A technician pulls a 3.2 kg fan tray out of a switch by this handle, with up to 200 N, and carries it held level, which puts about 6 Nm on the feet. It stands on a flat 2 mm steel plate, held from behind by two M4 x 8 screws 112 mm apart; measured from the line through them, lamps begin 10.8 mm above and the tray's underside lies 10.5 mm below, and the handle may stand 45 mm out. A soft grip, 74 mm long and 1.8 mm thick, will be added round the middle of the bar and should end nearly flush with it; the place is indoors, at up to 45 °C, and 10,000 are needed a year.

Aluminium A380, die cast, gives the shape in one shot at this volume; it is then milled flat at the feet, drilled, tapped and painted. The bar is a D section, 9.5 x 15 mm, rounded toward the fingers and drafted both ways from its middle plane, where the die parts. Square shoulders at the grip's ends would drag in the die, so they lean back by 2°, which is 0.25 mm at top and bottom. The grip's designer is asked to lean the grip's ends alike: it is then 74 mm long at the parting line and 74.5 mm at top and bottom. Square feet would drag too, and the flash of the parting line would keep them off the plate. They are therefore cast with 2° of draft and with extra length, 0.5 mm at top and bottom and 0.75 mm at the parting line, which is milled off together with the flash; the program shows them milled. The handle stands 37 mm out.

Under the grip the bar is 1.5 mm smaller all round, so the grip ends only 0.3 mm proud. That core, about 6.5 x 12 mm, is the weak section. With 200 N at mid-span and free feet, 200 x 112 / 4 = 5.6 Nm gives about 110 MPa, two thirds of the alloy's yield strength.

The legs splay by 23°, which brings a short bar out to the wide screw spacing. Pockets 11.5 mm deep core them out from below, so that the heavy section doesn't shrink into pores. The screws reach 6 mm into the feet; the thread is 8 mm deep.

The part in FreeCAD (millimetres):

```python
"""Handle."""

import math

import FreeCAD as App
import Part
from FreeCAD import Vector

HANDLE_SPAN = 126
HANDLE_OUT = 37
SPLAY = 23
HANDLE_BEND = 14
BAR_W, BAR_H, GRIP_L, GRIP_PROUD, GRIP_WALL = 9.5, 15, 74, 0.3, 1.8
HANDLE_SCREW_X, HANDLE_TAP, HANDLE_DRILL = 56, 8, 9.5
SHOULDER_DRAFT = 2  # degrees, both ways from the parting plane


def line(start, end):
    return Part.LineSegment(start, end).toShape()


def arc(start, middle, end):
    return Part.Arc(start, middle, end).toShape()


def rounded(before, corner, after, radius):
    """Start, middle and end of the arc that rounds a corner between two neighbouring points."""
    back, ahead = (before - corner).normalize(), (after - corner).normalize()
    half_angle = back.getAngle(ahead) / 2
    reach = radius / math.tan(half_angle)
    middle = corner + (back + ahead).normalize() * (radius / math.sin(half_angle) - radius)
    return corner + back * reach, middle, corner + ahead * reach


def bar_section(grow, x):
    """D section of the handle at x, drafted from its middle; local x runs inward from the outer face."""
    outer, inner, half = -grow, BAR_W + grow, BAR_H / 2 + grow
    points = [
        (outer, 0),
        (outer + 0.3, -half),
        (inner - 0.3, 1.5 - half),
        (inner, 0),
        (inner - 0.3, half - 1.5),
        (outer + 0.3, half),
    ]
    points = [Vector(x, inward - HANDLE_OUT, z) for inward, z in points]
    outer_radius, inner_radius = max(1.5 + grow, 0.8), 5.5 + grow
    radii = [0, outer_radius, inner_radius, 0, inner_radius, outer_radius]

    edges, last = [], points[0]
    for i in range(1, len(points)):
        if radii[i]:
            start, middle, end = rounded(
                points[i - 1], points[i], points[(i + 1) % len(points)], radii[i]
            )
            edges += [line(last, start), arc(start, middle, end)]
            last = end
        else:
            edges.append(line(last, points[i]))
            last = points[i]
    edges.append(line(last, points[0]))
    return Part.Wire(edges)


def bar(grow):  # it reaches 0.5 into each leg, past the drafted shoulder
    section = bar_section(grow, -GRIP_L / 2 - 0.5)
    return Part.Face(section).extrude(Vector(GRIP_L + 1, 0, 0))


def handle_leg():
    """The right leg as swept from the end of the grip, solid; its foot lies on y = 0."""
    slope, past = math.tan(math.radians(SPLAY)), 2
    end, lean = GRIP_L / 2, BAR_H * math.tan(math.radians(SHOULDER_DRAFT))
    first = Vector(end - 1, -HANDLE_OUT, 0)
    corner = Vector(HANDLE_SPAN / 2 - HANDLE_OUT * slope, -HANDLE_OUT, 0)
    last = Vector(HANDLE_SPAN / 2 + past * slope, past, 0)
    bend = rounded(first, corner, last, HANDLE_BEND)
    path = Part.Wire([line(first, bend[0]), arc(*bend), line(bend[2], last)])
    # milled off; the foot is cast 0.5 longer at top and bottom, and 0.75 at the parting line
    above = Part.makeBox(2 * HANDLE_SPAN, 20, 2 * BAR_H, Vector(-HANDLE_SPAN, 0, -BAR_H))
    # the grip's room, up to the drafted shoulder
    outline = Part.makePolygon([
        Vector(end, 0, 0),
        Vector(end + lean, 0, BAR_H),
        Vector(0, 0, BAR_H),
        Vector(0, 0, -BAR_H),
        Vector(end + lean, 0, -BAR_H),
        Vector(end, 0, 0),
    ])
    beside = Part.Face(outline).extrude(Vector(0, -2 * HANDLE_OUT, 0))
    return path.makePipeShell([bar_section(0, end - 1)], True, False).cut(above).cut(beside)


def slot(length, width, z):
    """Outline of a slot along x, centred on the z axis; length is between the arc centres."""
    x, r = length / 2, width / 2
    return Part.Wire([
        line(Vector(-x, -r, z), Vector(x, -r, z)),
        arc(Vector(x, -r, z), Vector(x + r, 0, z), Vector(x, r, z)),
        line(Vector(x, r, z), Vector(-x, r, z)),
        arc(Vector(-x, r, z), Vector(-x - r, 0, z), Vector(-x, -r, z)),
    ])


def leg_pocket():  # it cores the leg out from below
    depth = BAR_H - 3.5
    narrowing = 2 * depth * math.tan(math.radians(4))
    pocket = Part.makeLoft(
        [slot(16 - 4.6, 4.6, 0), slot(16 - 4.6, 4.6 - narrowing, depth)], True, True
    )
    top_edges = [edge for edge in pocket.Edges if edge.BoundBox.ZMin > depth - 0.1]
    pocket = pocket.makeFillet(1, top_edges)
    pocket = pocket.translated(Vector(-24, BAR_W / 2 - 0.4, 0))
    pocket = pocket.rotated(Vector(0, 0, 0), Vector(0, 0, 1), 90 - SPLAY)
    return pocket.translated(Vector(HANDLE_SPAN / 2, 0, -BAR_H / 2))


down = Vector(0, -1, 0)
screw_hole = Part.makeCylinder(2, HANDLE_TAP, Vector(HANDLE_SCREW_X, 0, 0), down).multiFuse([
    Part.makeCylinder(
        1.65, HANDLE_DRILL - HANDLE_TAP, Vector(HANDLE_SCREW_X, -HANDLE_TAP, 0), down
    ),
    Part.makeCone(1.65, 0, 1, Vector(HANDLE_SCREW_X, -HANDLE_DRILL, 0), down),
])

leg = handle_leg().cut(leg_pocket()).cut(screw_hole)
mirrored_leg = leg.mirror(Vector(0, 0, 0), Vector(1, 0, 0))
handle = bar(GRIP_PROUD - GRIP_WALL).fuse(leg).fuse(mirrored_leg).removeSplitter()

result = handle
Part.show(result)
```
